A floor-cleaning robot rests at the rear on two free-running wheels; design that wheel.
- It turns on a fixed steel pin, 2 mm in diameter, whose axis must lie 9 mm above the floor.
- The pin is held between two plastic jaws whose faces are 8.05 mm apart at the axis and, with their draft, 7.87 mm apart 8.5 mm above it. The pocket round the wheel is 22 mm long.
- Normal load is about 1.2 N. A hand leaning on the robot raises it to 28 N.
- It rolls at 0.2 m/s on tile, wood and laminate, among dust and hair, for an hour a day, without maintenance.
- 400,000 a year.

The axis height settles the diameter: 18 mm. Acetal runs on steel with little friction, so the wheel is its own bearing and is moulded in one piece.

The hub is as wide as the rim, 7.5 mm, which leaves 0.55 mm of side play between the jaws at the axis, and 7.87 - 7.5 = 0.37 mm at the top of the rim, which meets them first. Over that length the worst load presses 28 / (2 x 7.5) = 1.9 MPa on the pin, which is low for acetal. The bore is 2.2 mm, 0.2 over the pin, with a lead-in at each end.

Between hub and rim stands a 1.6 mm web in the middle, so no section is thick and both mould halves are alike. The tread has 48 fine cross grooves on either side. They stop short of a plain band 0.7 mm wide at mid-width, where the mould parts and the gate sits.

The model, in FreeCAD:

```python
"""Idler."""

import math

import FreeCAD as App
import Part
from FreeCAD import Vector

RUN_D = 2.15
IDLER_D = 18
IDLER_W = 7.5
IDLER_RIBS = 48
ORIGIN = Vector(0, 0, 0)
Z_AXIS = Vector(0, 0, 1)


def turned(points):
    """A solid of revolution about the z axis from (radius, z) points."""
    outline = [Vector(x, 0, z) for x, z in points]
    face = Part.Face(Part.makePolygon(outline + outline[:1]))
    return face.revolve(ORIGIN, Z_AXIS, 360)


def bore(d, z0, z1, lead=0.25):
    """A hole on the z axis with a lead-in at each end."""
    return turned([(0, z0), (d / 2 + lead, z0), (d / 2, z0 + lead), (d / 2, z1 - lead), (d / 2 + lead, z1), (0, z1)])


r, h = IDLER_D / 2, IDLER_W / 2

# hub, web and rim
upper = [(r, 0.35), (r - 0.1, h - 0.45), (r - 0.5, h), (r - 1.7, h), (r - 1.8, 0.8), (2.4, 0.8), (2.3, h), (0, h)]
lower = [(x, -z) for x, z in reversed(upper)]
idler = turned(upper + lower)

# tread
c = 0.5 / math.sqrt(2)
grooves = []
for z in (0.35, -h):
    square = Part.Face(Part.makePolygon([
        Vector(r + c, 0, z),
        Vector(r, c, z),
        Vector(r - c, 0, z),
        Vector(r, -c, z),
        Vector(r + c, 0, z),
    ]))
    groove = square.extrude(Vector(0, 0, h - 0.35))
    for i in range(IDLER_RIBS):
        grooves.append(groove.rotated(ORIGIN, Z_AXIS, i * 360 / IDLER_RIBS))
idler = idler.cut(grooves)

idler = idler.cut(bore(RUN_D + 0.05, -h, h))

result = idler.removeSplitter()
Part.show(result)
```
